A hollow robot joint needs a fixed lining along its axis. It keeps the arm's cable off turning parts and carries a slip ring's wires to the power board. Measure from the tube's output end, which is fixed at 0.

- Clear passage for a 4.5 mm cable.
- Slip ring sleeve: 7 mm bore, bonded on, ending at 17.8 mm.
- Beyond it, a turning tube with an 8.8 mm bore surrounds this one. The wires and their plugs must pass through that bore at assembly.
- Wires: four pairs, up to 0.9 mm diameter, 1.27 mm apart. Each pair ends in a two-pin plug, 2.3 mm wide and 4 mm long, at 45° and each quarter turn.
- Far end: at 56 mm, held in a fixed 8.44 mm hole with a flat 3.82 mm from the axis, at 180°, midway between two plugs. It must not turn.
- 1,500 a year.

Wires laid round a plain tube would not pass the 8.8 mm bore, so they lie within this tube's own outline. Four lengthwise grooves, 2.4 mm wide, each take one pair side by side: 1.27 + 0.9 = 2.17 mm. The groove floor is 3.15 mm from the axis, deep enough to keep the wires inside the 8.4 mm outside diameter.

The bore is 5.4 mm, which leaves 0.45 mm under the grooves. The turning tube clears the outside by 0.2 mm all round.

The output end steps down to 6.97 mm for the bonded sleeve. The grooves run 1.2 mm past the step, so they have their full width at the shoulder, where the wires enter. A short flat at the far end stops rotation.

It is aluminium 7075-T6, turned, drilled from both ends because it is long and thin, then milled on an indexer and anodised black.

The part in OpenSCAD (millimetres):

```openscad
// Wire tube. Stands still and lines the bore. Each of its grooves takes one pair of the slip ring's wires, potted, and their plug.

$fn = 96;
eps = 0.01;

BORE_D = 5.4;
Z_HUB_WALL = 22.2;
Z_SPOKE_TOP = 59;
TUBE_FLANGE_T = 1.2;
Z_OUT_TUBE = Z_HUB_WALL - TUBE_FLANGE_T;
SLIP_BORE = 7;
WIRE_TUBE_D = 8.4;
Z_WIRE_TUBE = 3;
Z_WIRE_SHOULDER = Z_OUT_TUBE - 0.2;
TUBE_FLAT_R = 3.8;
TUBE_FLAT_L = 2.4;
GROOVE_N = 4;
GROOVE_ANGLE = 45;
GROOVE_W = 2.4;
GROOVE_FLOOR_R = 3.15;
GLUE = 0.03;
CHAMFER = 0.2;
TOP_CHAMFER = 0.5;

length = Z_SPOKE_TOP - Z_WIRE_SHOULDER + GROOVE_W;

module wire_tube() {
    bore_r = BORE_D / 2;
    slip_r = (SLIP_BORE - GLUE) / 2;
    tube_r = WIRE_TUBE_D / 2;
    shoulder = Z_WIRE_SHOULDER - Z_WIRE_TUBE;
    top = Z_SPOKE_TOP - Z_WIRE_TUBE;

    rotate_extrude()
        polygon([
            [bore_r, CHAMFER],
            [bore_r + CHAMFER, 0],
            [slip_r - CHAMFER, 0],
            [slip_r, CHAMFER],
            [slip_r, shoulder],
            [tube_r, shoulder],
            [tube_r, top - TOP_CHAMFER],
            [tube_r - TOP_CHAMFER, top],
            [bore_r + CHAMFER, top],
            [bore_r, top - CHAMFER]
        ]);
}

// A round-ended slot along the tube, from the groove's floor outwards.
module groove() {
    translate([GROOVE_FLOOR_R, 0, Z_WIRE_SHOULDER - Z_WIRE_TUBE])
        hull()
            for (z = [0, length])
                translate([0, 0, z])
                    rotate([0, 90, 0])
                        cylinder(d = GROOVE_W, h = 2);
}

difference() {
    wire_tube();

    for (k = [0 : GROOVE_N - 1])
        rotate([0, 0, GROOVE_ANGLE + k * 360 / GROOVE_N])
            groove();

    translate([-TUBE_FLAT_R - 1, -WIRE_TUBE_D / 2, Z_SPOKE_TOP - Z_WIRE_TUBE - TUBE_FLAT_L])
        cube([1, WIRE_TUBE_D, TUBE_FLAT_L + eps]);
}
```
